Two side plates of a spring mechanism must be held exactly 64 apart, inside to inside, and stay parallel for life. The plates are 3 thick with 6 mm holes. Please design one part for both tie positions; that makes 1000 a year.

At one position it is also the pivot of a latch lever. The lever is 5 thick, has a 10.1 bore, runs at mid-length and swings 29° at each trip. Loose sleeves with the same bore keep it central. The lever brings up to 1.5 kN square to the axis. The other position only ties.

The mechanism is never taken apart in service, and it is shaken hard each time the breaker operates, so nothing may work loose.

Shoulders set the distance better than nuts could, and a riveted end cannot shake loose. So this is a 10 mm body, 64 between shoulders, with a 5.9 spigot at each end for the plates' 6 mm holes. Each spigot is riveted over outside the plate to a head 8.5 across and 1.5 high.

I use C10C bright bar. It is soft enough to upset without cracking, and only its ends are turned.

The 10 mm body runs in the lever's 10.1 bore. With 1.5 kN in the middle and no help from the ends, the moment is 1500 x 64 / 4 = 24 N m, which gives 244 MPa in a 10 mm round. The riveted shoulders lower that. Thin zinc keeps off rust.

The model, in OpenSCAD:

```openscad
// Tie pin.

$fn = 96;

MECH_X = 32;
MECH_T = 3;
TIE_D = 10;
RIVET_D = 5.9;
RIVET_HEAD = [8.5, 1.5];  // diameter, height
HEAD_R = 1;

upset = true;

// A spigot through a mechanism side: riveted over, or as turned.
// Profile points are [radius, z].
function rivet_end(seat, upset) =
    let (
        d = RIVET_HEAD[0],
        h = RIVET_HEAD[1],
        face = seat + MECH_T,
        tail = face + round(10 * (h * pow(d / RIVET_D, 2) - 0.1)) / 10
    )
    upset
        ? [
            [RIVET_D / 2, seat],
            [RIVET_D / 2, face],
            [d / 2, face],
            for (a = [0 : 5 : 90])
                [d / 2 - HEAD_R + HEAD_R * cos(a), face + h - HEAD_R + HEAD_R * sin(a)],
            [0, face + h]
        ]
        : [
            [RIVET_D / 2, seat],
            [RIVET_D / 2, tail - 0.3],
            [RIVET_D / 2 - 0.3, tail],
            [0, tail]
        ];

half = concat([[TIE_D / 2, MECH_X]], rivet_end(MECH_X, upset));

module pin() {
    rotate_extrude()
        polygon(concat(
            [for (i = [len(half) - 1 : -1 : 0]) [half[i][0], -half[i][1]]],
            half
        ));
}

pin();
```
